Joins an 80 mm servo to the neck of a robot reducer. Depths are from the adapter's reducer-side face.

- Neck: 55.98 mm across, enters 3 mm; six M4 threads at radius 24.5 mm, at 30, 60, 120, 210, 240 and 300°
- Motor: face 15 mm beyond the neck's end; pilot 70 mm, up to 4 mm high; four M5 screws on a 90 mm circle, at 45° to the sides
- A shaft clamp turns inside and sweeps 39.6 mm across; its M4 screw lies tangentially, 14.5 mm off the axis and 5 mm deep, and needs a 3 mm key from the 0° side
- Motor reaction 7.2 N m, plus its overhung weight
- Motor and input shaft are joined rigidly, so both pilots must be concentric
- Quantity: 1,500 a year

Three millimetres of neck and 15 to the motor make an 18 mm plate. The loads are small, so it is milled from 6061-T6, 80 mm square to match the motor, with both pilots bored about the same centre bore. At 42 mm that bore clears the clamp by 1.2 mm.

The M4 heads sink into 8 mm counterbores, 11 mm deep. The heads end 3 mm below the motor pilot's floor, with 4 mm of metal under each. The M5 threads are 12 mm deep.

The key comes through a hole in the side, tapped M8 at its mouth and 6.8 mm further in. It lies 13 mm off the axis and 4.7 mm deep, not quite on the screw's line, and the key passes with about 0.1 mm to spare. The tapped part leaves only 0.7 mm to the front face, a thin skin that carries nothing.

CAD program (build123d, mm):

```python
"""Motor adapter."""

import math
from build123d import *

TAP_DRILL = {4: 3.3, 5: 4.2, 6: 5, 8: 6.8, 10: 8.5}
CLEARANCE = {4: 4.5, 6: 6.6, 8: 9}
DRILL_POINT = 140
BREAK = 0.3  # chamfer on the mouth of a hole
NECK_D = 56
NECK_SEAT = 3
NECK_SCREW = 4
NECK_SCREW_R = 24.5
NECK_SCREW_ANGLES = (30, 60, 120, 210, 240, 300)
ADAPTER_W, ADAPTER_T, ADAPTER_CORNER, ADAPTER_EDGE = 80, 18, 6.5, 0.4
MOTOR_PILOT_D, MOTOR_PILOT_L, MOTOR_CIRCLE, MOTOR_SCREW = 70, 4, 90, 5
MOTOR_THREAD_L, MOTOR_DRILL_L = 12, 15
ADAPTER_BORE, SMALL_HEAD_BORE, ADAPTER_GRIP = 42, 8, 7
KEY_HOLE, KEY_HOLE_Y, KEY_HOLE_Z, KEY_THREAD_L, KEY_HOLE_EDGE = 8, -13, 4.7, 16, 0.2


def polar(radius, angle):
    return radius * math.cos(math.radians(angle)), radius * math.sin(math.radians(angle))


ADAPTER_HOLES = [polar(NECK_SCREW_R, angle) for angle in NECK_SCREW_ANGLES]
MOTOR_SCREWS = [polar(MOTOR_CIRCLE / 2, 45 + k * 90) for k in range(4)]


def half_section(points):
    """The closed profile of a turned piece, with its chamfers and radii."""
    with BuildSketch(Plane.XZ) as section:
        with BuildLine():
            Polyline(*[(p[0] / 2, p[1]) for p in points], close=True)
        make_face()
        for d, z, edge in (p for p in points if len(p) == 3):
            corner = section.vertices().sort_by_distance((d / 2, z, 0))[0]
            if edge > 0:
                chamfer(corner, edge)
            else:
                fillet(corner, -edge)
    return section.sketch


def point_length(d):
    return d / 2 / math.tan(math.radians(DRILL_POINT / 2))


def blind_hole(d, depth, drill_d, drill_depth, mouth=BREAK):
    """The room of a tapped or reamed hole, from z = 0 down, with its drill's point."""
    with BuildPart() as room:
        revolve(half_section([(0, 0), (d + 2 * mouth, 0), (d, -mouth), (d, -depth), (drill_d, -depth), (drill_d, -drill_depth),
                              (0, -drill_depth - point_length(drill_d))]), Axis.Z)
    return room.part


def through_hole(d, length, top=BREAK, bottom=BREAK):
    """The room of a hole from z = 0 up, with a chamfer at each mouth."""
    with BuildPart() as room:
        revolve(half_section([(0, 0), *([(d + 2 * bottom, 0)] if bottom else []), (d, bottom), (d, length - top),
                              *([(d + 2 * top, length)] if top else []), (0, length)]), Axis.Z)
    return room.part


def adapter_outline():
    with BuildSketch() as square:
        Rectangle(ADAPTER_W, ADAPTER_W)
        chamfer(square.vertices(), ADAPTER_CORNER)
    return square.sketch


side = Plane((ADAPTER_W / 2, KEY_HOLE_Y, KEY_HOLE_Z), x_dir=(0, 1, 0), z_dir=(1, 0, 0))
with BuildPart() as adapter:
    extrude(adapter_outline(), ADAPTER_T)
    chamfer(adapter.edges().group_by(Axis.Z)[0] + adapter.edges().group_by(Axis.Z)[-1], ADAPTER_EDGE)
    Hole(ADAPTER_BORE / 2)
    add(through_hole(NECK_D, NECK_SEAT, 0, ADAPTER_EDGE), mode=Mode.SUBTRACT)
    with Locations((0, 0, ADAPTER_T - MOTOR_PILOT_L)):
        add(through_hole(MOTOR_PILOT_D, MOTOR_PILOT_L, ADAPTER_EDGE, 0), mode=Mode.SUBTRACT)
    with Locations(*[(x, y, ADAPTER_T) for x, y in MOTOR_SCREWS]):
        add(blind_hole(MOTOR_SCREW, MOTOR_THREAD_L, TAP_DRILL[MOTOR_SCREW], MOTOR_DRILL_L), mode=Mode.SUBTRACT)
    with Locations(*[(x, y, ADAPTER_T) for x, y in ADAPTER_HOLES]):
        CounterBoreHole(CLEARANCE[NECK_SCREW] / 2, SMALL_HEAD_BORE / 2, ADAPTER_T - ADAPTER_GRIP)
    with Locations(side):  # the key reaches the clamp screw through this hole, once the input is turned to it
        add(blind_hole(KEY_HOLE, KEY_THREAD_L, TAP_DRILL[KEY_HOLE], ADAPTER_W / 2, KEY_HOLE_EDGE), mode=Mode.SUBTRACT)

result = adapter.part
```
